Along one long side of a welding robot's skid, a fixed screen must stop spatter and arc light low down, while the arm reaches over it to the work. It is welded to the outer faces of two posts, whose flat webs run from 977 to 1,085 mm on each side of the robot's axis, and must overlap a sill whose top is 165 mm above the floor and whose face lies 3.4 mm behind the posts' faces. For the arm's sake, and as seen from the robot, nothing may stand above 670 mm from 150 mm left to 170 mm right of the axis, or above 750 mm from 290 mm left to 640 mm right; beyond 320 mm left and 670 mm right it should shield to at least 800 mm. The shop builds 150 skids a year, with one such screen each.

A flat sheet does this: 2.28 mm S235, laser-cut in one piece, about 23 kg. It is 2,090 mm long, so each end laps 68 mm onto its post and leaves room for welds along the edge. The bottom edge is at 154 mm, which overlaps the sill by 11 mm, so light can't pass level through the 3.4 mm gap.

The top follows the arm's needs in steps. It is 815 mm high at the ends, 730 mm nearer the middle, and 650 mm from 160 mm left to 180 mm right of the axis. One straight edge at 650 mm would be simpler but would give away shielding along most of the length.

The steps have a cost: a stepped edge can't be folded over in one bend, so the top stays unstiffened over the 1,954 mm between posts and may drum. I accept that for a part that carries only itself. Corners are rounded to 3 mm, and all cut edges are broken by 0.3 mm.

The model, in OpenSCAD:

```openscad
// Far screen, lying on its outer face: x runs from the robot's axis to the right, as seen from the robot, and y is the height above the floor.

$fn = 96;

EDGE_BREAK = 0.3;  // on the cut edges of pieces that are too large to tumble
SHEET = 2.28;
TUBE = 101.6;
RAIL_Z = 12.7;
DECK_Z = RAIL_Z + TUBE;
SCREEN_TOP = 815;
SCREEN_X = 1045;
FAR_STEPS = [[-300, 730], [-160, 650], [180, 730], [650, SCREEN_TOP]];  // x, and the height beyond it
CORNER_R = 3;

// Clockwise, from the upper left corner
outline = [
    [-SCREEN_X, SCREEN_TOP],
    for (k = [0 : len(FAR_STEPS) - 1])
        let (x = FAR_STEPS[k][0], high = k == 0 ? SCREEN_TOP : FAR_STEPS[k - 1][1])
            each [[x, high], FAR_STEPS[k]],
    [SCREEN_X, SCREEN_TOP],
    [SCREEN_X, DECK_Z + 40],
    [-SCREEN_X, DECK_Z + 40]
];

function unit(v) = v / norm(v);

// The points of a clockwise, square-cornered outline with corners of radius r, moved inwards by inset
function rounded(points, r, inset = 0) = [
    for (k = [0 : len(points) - 1])
        let (
            n = len(points),
            p = points[k],
            back = unit(points[(k + n - 1) % n] - p),
            on = unit(points[(k + 1) % n] - p),
            centre = p + r * (back + on),
            arc_r = r - inset * cross(back, on),  // smaller at outer corners, larger at inner ones
            steps = $fn / 4
        )
        for (i = [0 : steps])
            let (a = 90 * i / steps)
                centre - arc_r * (on * cos(a) + back * sin(a))
];

// A sheet with the edges of both its skins chamfered
module sheet(points, r, thick, edge) {
    layers = [[0, edge], [edge, 0], [thick - edge, 0], [thick, edge]];  // z, inset
    n = len(rounded(points, r));
    last = len(layers) - 1;
    polyhedron(
        points = [
            for (layer = layers)
                for (p = rounded(points, r, layer[1]))
                    [p[0], p[1], layer[0]]
        ],
        faces = [
            [for (i = [n - 1 : -1 : 0]) i],
            for (k = [0 : last - 1])
                for (i = [0 : n - 1])
                    let (j = (i + 1) % n)
                        [k * n + i, k * n + j, (k + 1) * n + j, (k + 1) * n + i],
            [for (i = [0 : n - 1]) last * n + i]
        ]
    );
}

sheet(outline, CORNER_R, SHEET, EDGE_BREAK);
```
